Needed: 600 hubs a year for the driven wheels of an indoor towing robot.

All positions run outward along the axle from the outer face of the wheel bearing's inner ring.
- Shaft: 20 mm g6, ending at 28.5 mm, with an M8 thread in its end. A 6 × 6 × 20 mm round-ended key is centred at 14 mm; its top lies 12.5 mm from the axis.
- The hub bears on the inner ring, 27 mm across. The fixed lip round it has a 36 mm bore and ends at 2 mm. Between ring and lip, the bearing's fixed seal lies 0.5 mm back from the ring's face.
- A fixed suspension plate ends at 3 mm.
- Tread: polyurethane, 132 mm inside, 150 mm outside, from 5 to 35 mm, cast on to the hub.
- An M8 button-head screw, 4.4 mm high, on a 30 × 1.5 mm washer holds the hub; neither may stand out past the tread.
- Loads: 590 N radial, 40 N m peak.

The hub links a keyed 20 mm shaft to a cast tread. I turn it from 6061-T6, drill it, and broach the keyway right through.

A nose 30 mm across and 5 mm long reaches through the 36 mm lip and bears on the inner ring. It overhangs the ring by 1.5 mm all round, and clears the seal there by 0.5 mm. It holds the disc 2 mm off the suspension plate. The hub's outer clamping face is at 29 mm, 0.5 mm past the shaft's end, so the washer pulls on the hub and not on the shaft.

Outside that face the rim runs on to 35 mm and carries the tread's full width. The recess inside it is 6 mm deep and hides the washer and screw head, 5.9 mm together.

At 40 N m the key pushes with 4,000 N on about 14 × 2.5 mm of keyway: 114 MPa, which 6061-T6 bears. Six 24 mm holes through the 24 mm disc save 176 g.

The part in FreeCAD (millimetres):

```python
"""Wheel hub."""

import math
import FreeCAD as App
import Part
from FreeCAD import Vector

WHEEL_W = 30
HUB_D = 132
BEARING_D = 20
SOCKET_D = 26
HUB_L, HUB_NOSE, HUB_BOSS, HUB_RIM = 29, 5, 40, 116
KEY_W = 6


def ring(diameter, count, first=0):
    turns = [math.radians(first + k * 360 / count) for k in range(count)]
    return [(diameter / 2 * math.cos(a), diameter / 2 * math.sin(a)) for a in turns]


def turned(*corners):
    """A half section (r, z), to revolve about z."""
    points = [Vector(x, 0, z) for x, z in corners]
    return Part.Face(Part.makePolygon(points + points[:1]))


HUB_KEYWAY, HUB_HOLE_D, HUB_HOLES = BEARING_D / 2 + 2.8, 24, ring((HUB_RIM + HUB_BOSS) / 2, 6)

r, rim, out = BEARING_D / 2, HUB_D / 2, HUB_NOSE + WHEEL_W
hub = turned((r + 0.5, 0), (SOCKET_D / 2 + 2, 0), (SOCKET_D / 2 + 2, HUB_NOSE), (rim, HUB_NOSE), (rim, out), (HUB_RIM / 2, out),
    (HUB_RIM / 2, HUB_L), (r + 0.5, HUB_L), (r, HUB_L - 0.5), (r, 0.5)).revolve(Vector(0, 0, 0), Vector(0, 0, 1), 360)
hub = hub.cut(Part.makeBox(HUB_KEYWAY, KEY_W, HUB_L, Vector(0, -KEY_W / 2, 0)))
for x, y in HUB_HOLES:
    hub = hub.cut(Part.makeCylinder(HUB_HOLE_D / 2, out, Vector(x, y, 0)))

result = hub.removeSplitter()
Part.show(result)
```
